Behind each motor of a 200 km/h quadcopter the airflow has to close again. This fairing does that, and often touches the grass first. With four a craft we need 400 a year, as light as is sensible.

The datum is the centre of its front face, which lies on a 30 mm round metal pad:
- Four M3 cap screws, heads 5.5 mm across, come from behind and also hold the motor. Two lie on a 19 mm diagonal, at 45° and 225° from the outward direction of the arm (anticlockwise, seen from the motor), two on a 16 mm one at 135° and 315°.
- Each screw passes a metal sleeve, 4.6 mm across and 2.5 long, pressed into your part. Only the sleeve may carry the clamping force.
- On the side that faces the body, a fin ends in a tongue 3 mm wide, 2.5 high and 5 long, starting at the front face. The fin must slide off rearwards with your part in place.

Grass landings call for a tough plastic, and the deep pockets suit printing, so this is powder-printed PA12.

The outside is a pointed ogive, 30 mm across and 57.5 mm long, nearly twice its width, so that the flow closes gradually.

The floor under the screw heads is 2.2 mm thick. The 2.5 mm sleeve therefore stands 0.3 mm proud, and the head never bears on nylon, which would creep. Sleeve holes are 4.5 mm, for a 0.1 mm press fit with a small lead-in.

Each head sits in a 6.2 mm pocket. Because the cone narrows, the pockets break out through its side; 5 mm wide slots make those mouths clean, without feather edges. A groove 3.6 mm wide and 2.8 mm deep runs back until it leaves the narrowing side, so the tongue can leave rearwards. A 6.4 mm core, 26 mm deep plus a pointed end, takes out mass.

The part in build123d (millimetres):

```python
"""Pod cone."""

import math
from functools import cache
from build123d import *

FIT = 0.3  # clearance a side between prints
PAD_D = 30
TONGUE_H = 2.5
TONGUE_W = 3
POD_L, POD_MID = 57.5, (33, 7.2)  # length; a point on the ogive
POD_FLOOR, POD_POCKET_D = 2.2, 6.2
POD_MOUTH_W, POD_MOUTHS = 5, {19: 8.5, 16: 14.5}  # where each pocket opens, by its diagonal; no feather edge
POD_CORE_D, POD_CORE_L = 6.4, 26
MOTOR_HOLES = [(45, 19), (135, 16), (225, 19), (315, 16)]  # degrees from the arm, diagonal
PAD_HOLE_D = 4.5
SLEEVE_LEAD_IN = 0.3
DOWN = (Align.CENTER, Align.CENTER, Align.MAX)


def polar(radius, degrees):
    return radius * math.cos(math.radians(degrees)), radius * math.sin(math.radians(degrees))


def turned(*outline):
    """A solid of revolution about Z from (radius, station) corners."""
    with BuildPart() as ring:
        with BuildSketch(Plane(origin=(0, 0, 0), x_dir=(0, 1, 0), z_dir=(1, 0, 0))):
            with BuildLine():
                Polyline(*outline, close=True)
            make_face()
        revolve(axis=Axis.Z)
    return ring.part


def radial(station, degrees, radius):
    """A plane at a radius from the cone's axis, whose z points outward and whose x points forward, to the front face."""
    return Plane(origin=(*polar(radius, degrees), station), x_dir=(0, 0, 1), z_dir=(*polar(1, degrees), 0))


MOTOR_SCREWS = [polar(diagonal / 2, a) for a, diagonal in MOTOR_HOLES]


@cache
def sleeve_hole(length):
    """Hole for a sleeve that is pressed in from z = 0 towards -z."""
    hole = PAD_HOLE_D / 2
    return turned((0, 0), (hole + SLEEVE_LEAD_IN, 0), (hole, -SLEEVE_LEAD_IN), (hole, -length), (0, -length))


def pod_ogive(grow=0):
    with BuildPart() as cone:
        with BuildSketch(Plane.XZ):
            with BuildLine():
                ThreePointArc((PAD_D / 2 + grow, 0), (POD_MID[1] + grow, -POD_MID[0]), (0, -POD_L - 3 * grow))
                Polyline((0, -POD_L - 3 * grow), (0, 0), (PAD_D / 2 + grow, 0))
            make_face()
        revolve(axis=Axis.Z)
    return cone.part


with BuildPart() as cone:
    add(pod_ogive())
    with Locations(*MOTOR_SCREWS):
        add(sleeve_hole(POD_FLOOR), mode=Mode.SUBTRACT)
        with Locations((0, 0, -POD_FLOOR)):
            Cylinder(POD_POCKET_D / 2, POD_L, align=DOWN, mode=Mode.SUBTRACT)
    for angle, diagonal in MOTOR_HOLES:
        with BuildSketch(radial(-POD_MOUTHS[diagonal] - POD_L / 2, angle, diagonal / 2)):
            SlotOverall(POD_L, POD_MOUTH_W)
        extrude(amount=PAD_D / 2, mode=Mode.SUBTRACT)
    with Locations((-PAD_D / 2, 0, 0)):  # the fin's tongue slides out of this groove rearwards
        Box(2 * (TONGUE_H + FIT), TONGUE_W + 2 * FIT, POD_L, align=DOWN, mode=Mode.SUBTRACT)
    add(turned((0, 0), (POD_CORE_D / 2, 0), (POD_CORE_D / 2, -POD_CORE_L), (0, -POD_CORE_L - POD_CORE_D)), mode=Mode.SUBTRACT)

result = cone.part
```
